A feeding robot's arm turns on an upright bearing housing, and this part hangs the turning motor from that housing and ends the arm's travel. It sits round the housing's 43.98 mm spigot, which rises 6 mm above a 60 mm step with four M3 threads on a 51 mm circle, at 45° to the line toward the motor; on that line, 52 mm from the axis, is the motor's 12 mm pilot, with M3 threads 9 mm inward and 24 mm outward of the shaft, 9 mm to each side. Above the spigot's top run an 82 mm gear wheel, 1 mm clear, and a 26 mm pinion, 0.5 mm clear, and two 3 mm pins in the wheel, at 34 mm radius and 104° apart, reach 4 mm below that top and must be stopped after 186° of turn, at up to 13 N m; 60 a year.

One flat piece can do both jobs if its edge is the stop. I mill it from 6 mm aluminium plate, level with the spigot's top.

A 62 mm disc surrounds the spigot, and the pins pass it with 1.5 mm to spare. From it an arm runs out over the motor. The pins leave 360 − 104 − 186 = 70° for this arm, so each pin stops 35° from its centreline: 34 sin 35° − 1.5 = 18 mm. The arm is therefore 36 mm wide.

The inner corners have 2.2 mm fillets that end before the pins' point of contact, so they meet a straight flank. There 13 N m on a 28 mm lever gives about 470 N. A round pin touches a flat flank only along a line, here 4 mm long, and Hertz's formula gives about 1200 MPa on it, far above the 275 MPa at which 6061-T6 yields. So the pin beds in a little: at three times the yield, about 800 MPa, the alloy carries 470 N on a strip 470 / (800 × 4) = 0.15 mm wide. That is a dent of 0.15² / (8 × 1.5) = 0.002 mm, which does a stop no harm.

Wheel and pinion sweep close above, so all eight M3 heads are sunk 3.2 mm deep. That leaves 2.8 mm of plate under them.

CAD program (FreeCAD, mm):

```python
"""Turret motor plate. Sits on the housing's spigot; the stop pins of the turret wheel meet its flanks."""

import FreeCAD as App
import Part
from FreeCAD import Vector
from math import cos, hypot, radians, sin

CLEAR = {1.6: 2, 2: 2.4, 3: 3.4, 4: 4.5}  # ISO 273 medium; coarse for M1.6
CAP_HEAD = {1.6: (3, 1.5), 2: (3.8, 1.5), 3: (5.5, 2.5), 4: (7, 3)}  # ISO 4762: head, key
BIG_MODULE = 1
BIG_PINION = 24
TURRET_TEETH = 80
TURRET_CENTRES = BIG_MODULE * (TURRET_TEETH + BIG_PINION) / 2
PLATE_T = 6
BIG_PILOT = 12
BIG_BOX = (46, 32, 21.5)
BIG_BOX_NOSE = 15
BIG_MOTOR_HOLES = [(x, y) for x in (-9, 24) for y in (-9, 9)]
HOUSING_SPIGOT = 44
HOUSING_PCD = 51
TURRET_PLATE_D = 62
TURRET_PLATE_W = 36


def polar(radius, angle):
    return radius * cos(radians(angle)), radius * sin(radians(angle))


def cross(pcd, start=45):
    """Four places on a pitch circle."""
    return [polar(pcd / 2, start + 90 * k) for k in range(4)]


def level(points, z):
    return [Vector(x, y, z) for x, y in points]


def disc(d, z0, z1):
    return Part.makeCylinder(d / 2, z1 - z0, Vector(0, 0, z0))


def counterbored(d, depth):
    """A clearance hole down from the origin, with room for a cap screw's head."""
    return disc(CLEAR[d], -depth, 0).fuse(disc(CAP_HEAD[d][0] + 0.5, -d - 0.2, 0))


TURRET_MOTOR_SCREWS = [(TURRET_CENTRES + x, y) for x, y in BIG_MOTOR_HOLES]

length = TURRET_CENTRES + BIG_BOX[0] - BIG_BOX_NOSE
arm = Part.makeBox(length, TURRET_PLATE_W, PLATE_T, Vector(0, -TURRET_PLATE_W / 2, 0))
# the corners at the far end; those at the other end lie inside the disc
corners = [
    e for e in arm.Edges
    if abs(e.CenterOfMass.z - PLATE_T / 2) < 0.01
    and abs(e.CenterOfMass.x - length) < 0.01
]
arm = arm.makeFillet(4, corners)

plate = disc(TURRET_PLATE_D, 0, PLATE_T).fuse(arm).removeSplitter()
# the inner corners where the arm's flanks meet the disc
corners = [
    e for e in plate.Edges
    if abs(e.CenterOfMass.z - PLATE_T / 2) < 0.01
    and e.CenterOfMass.x > 1
    and abs(e.CenterOfMass.y) > 1
    and abs(hypot(e.CenterOfMass.x, e.CenterOfMass.y) - TURRET_PLATE_D / 2) < 0.01
]
plate = plate.makeFillet(2.2, corners)

holes = [
    disc(HOUSING_SPIGOT, -1, PLATE_T + 1),
    disc(BIG_PILOT, -1, PLATE_T + 1).translated(Vector(TURRET_CENTRES, 0, 0)),
]
screw = counterbored(3, PLATE_T)
for place in level(cross(HOUSING_PCD) + TURRET_MOTOR_SCREWS, PLATE_T):
    holes.append(screw.translated(place))

result = plate.cut(holes).removeSplitter()
Part.show(result)
```
